A robot's aluminium shell, 60 kg with its battery, hangs from a steel frame at two places, front and rear. This part makes the connection at one end; 200 a year are needed. In the robot's coordinates (x from the middle, z from the floor) the frame's cross tube is centred on x = 470 with its underside at z = 477. Four M6 screws come down out of it at y = ±30 and ±80, and their threads must be in this part, which can't be reached from below. The shell offers two places to weld to: the inside of its end skirt at x = 523, and its floor, whose top is at z = 442 and which an upright frame stiffens from below up to x = 405. Kerbs triple the weight, so reckon with 950 N downward on each part.

The load arrives between two weldable lines, so the part is a small bridge: a flat top from the skirt back to x = 405, then a leg 35 mm down to the floor, right beside the frame that stiffens it. One bend makes it, in laser-cut 5052-H32.

Thickness comes from bending at the screw row, 65 mm from the leg and 53 mm from the skirt: 950 × 65 × 53/118 = 28 N m. The part is 200 wide, and the four nut seats leave 156. At 3 mm that gives about 120 MPa, against a yield near 195. At 2 mm it would be about 270 MPa and would yield.

Three millimetres is too little for a good M6 thread, so the screws go into rivet nuts. Their seats are countersunk, which leaves the top flush against the tube.

The part in build123d (millimetres):

```python
"""Shelf. The origin lies at x = 405, y = 0, z = 477 in the robot's coordinates, and the axes point the same way."""

from build123d import *

LENGTH = 1050
HEIGHT = 510
DECK_T = 3
DECK_Z = HEIGHT - DECK_T
SHEET_T = 2
SKIRT_Z = 440
BAY_X = 405
SHELF_T, SHELF_R, SHELF_W, SHELF_SCREWS_Y = 3, 4, 200, (-80, -30, 30, 80)
KINGPIN_X = 400
TUBE = 30
FRAME_Z = DECK_Z - TUBE
CROSS_GAP = 70
RIVET_NUT_D, RIVET_NUT_HEAD = 9, 11


def bent_section(outer, t, r):
    """A strip of thickness t to the left of the line `outer`, bent with the inner radius r."""
    points = [Vector(*p) for p in outer]
    ways = [(b - a).normalized() for a, b in zip(points, points[1:])]
    normals = [Vector(-w.Y, w.X) for w in ways]
    inner = [p + (m + n) * (t / (1 + m.dot(n))) for p, m, n in zip(points, normals[:1] + normals, normals + normals[-1:])]
    with BuildSketch() as section:
        Polygon(*points, *reversed(inner), align=None)
        for k in range(1, len(points) - 1):
            radii = (r + t, r) if ways[k - 1].cross(ways[k]).Z > 0 else (r, r + t)
            for corner, radius in zip((points[k], inner[k]), radii):
                fillet(section.vertices().sort_by_distance(corner)[0], radius)
    return section.sketch


SHELF_LINE = [(LENGTH / 2 - SHEET_T - BAY_X, 0), (0, 0), (0, SKIRT_Z + SHEET_T - FRAME_Z)]
SHELF_NUTS = [(KINGPIN_X + CROSS_GAP - BAY_X, y) for y in SHELF_SCREWS_Y]

with BuildPart() as shelf:
    extrude(Plane.XZ * bent_section(SHELF_LINE, SHELF_T, SHELF_R), SHELF_W / 2, both=True)
    with Locations(*SHELF_NUTS):  # M6 rivet nuts
        CounterSinkHole(RIVET_NUT_D / 2, RIVET_NUT_HEAD / 2, SHELF_T, 90)

result = shelf.part
```
